- This piece spreads the pull of a hoist's suspension strap to the side walls of its frame, an inverted channel of 3.04 mm steel.
- Datum: the underside of the frame's roof, midway between the walls. The walls stand 161.9 mm apart inside, and the inside bends have a radius of 3.2 mm.
- Two M12 bolts come down through the roof 50 mm to each side. Their weld nuts sit under this piece; each has a centring collar 14.7 mm across and 1.4 mm high.
- Load: each nut pushes up with 6 kN under test.
- Room: a turning drum flange passes 28.5 mm below the roof. An end plate begins 18 mm from the bolt line.
- It joins a frame that is welded and then painted.
- Yearly number: 30,000.

Each nut pushes 31 mm from the nearest wall, so the piece bends with 6 kN × 31 mm = 186 N m. A flat strip 35 mm wide and 3.04 mm thick would see over 3,000 MPa. Folding two flanges down to a depth of 26 mm makes a channel, with about 227 MPa at the bolt holes. S355 carries that, and 2.5 mm stays free above the drum flange.

It is blanked and folded from the frame's own sheet gauge. The web stops 4 mm short of each wall to clear the frame's inside bends. Below them the flanges run on to the walls, where they are welded and hand over the load.

The 14.8 mm holes centre the nuts' collars. They are drilled and reamed after folding, as their edges lie only 4 mm from the bends, which would pull them out of round. At 35 mm wide, the channel stays 0.5 mm clear of the end plate.

The part in FreeCAD (millimetres):

```python
"""Cross member; origin on the roof's underside, midway between the bolts. Z points down, toward the drum."""

import FreeCAD as App
import Part
from FreeCAD import Vector
from math import sin, tan

SHEET, SHEET_BEND = 3.04, 3.2
HOUSING_WIDTH = 168
STRAP_WIDTH = 35
STRAP_BOLT_Y = 50
NUT_BAR, CROSS_DEPTH = (STRAP_WIDTH, 154, 4.76), 26
STRAP_HOLES = [(0, -STRAP_BOLT_Y), (0, STRAP_BOLT_Y)]
WELD_HOLE_D = 14.8


def outline(*corners):
    """A polygon; a fourth number rounds that corner."""
    points = [Vector(*corner[:3]) for corner in corners]
    edges, ends = [], []
    for i, corner in enumerate(corners):
        point = points[i]
        if len(corner) == 3:
            ends.append((point, point))
            continue
        radius = corner[3]
        before = (points[i - 1] - point).normalize()
        after = (points[(i + 1) % len(points)] - point).normalize()
        half = before.getAngle(after) / 2
        start = point + before * (radius / tan(half))
        end = point + after * (radius / tan(half))
        middle = point + (before + after).normalize() * (radius / sin(half) - radius)
        edges.append(Part.Arc(start, middle, end).toShape())
        ends.append((start, end))
    for i in range(len(ends)):
        edges.append(Part.LineSegment(ends[i - 1][1], ends[i][0]).toShape())
    return Part.Face(Part.Wire(Part.sortEdges(edges)[0]))


def cross_member_fold(y):
    """The edge view of the folded sheet, with an inside radius at each bend."""
    outer, inner = STRAP_WIDTH / 2, STRAP_WIDTH / 2 - SHEET
    return outline(
        (-outer, y, CROSS_DEPTH),
        (-outer, y, 0, SHEET_BEND + SHEET),
        (outer, y, 0, SHEET_BEND + SHEET),
        (outer, y, CROSS_DEPTH),
        (inner, y, CROSS_DEPTH),
        (inner, y, SHEET, SHEET_BEND),
        (-inner, y, SHEET, SHEET_BEND),
        (-inner, y, CROSS_DEPTH),
    )


def cross_channel():
    """Channel over the drum that leads the strap's pull out to the housing's sides"""
    web, wall, step = NUT_BAR[1] / 2, HOUSING_WIDTH / 2 - SHEET, SHEET + SHEET_BEND + 2
    x = -STRAP_WIDTH
    end = [(x, web, -1), (x, web, step, 1.6), (x, wall, step, 1.6), (x, wall, CROSS_DEPTH, 2)]
    channel = cross_member_fold(-wall).extrude(Vector(0, 2 * wall, 0))
    side_view = outline(*end, *[(x, -y, *rest) for x, y, *rest in end[::-1]])
    return channel.common(side_view.extrude(Vector(2 * STRAP_WIDTH, 0, 0)))


member = cross_channel()
for x, y in STRAP_HOLES:
    member = member.cut(Part.makeCylinder(WELD_HOLE_D / 2, SHEET, Vector(x, y, 0)))

result = member
Part.show(result)
```
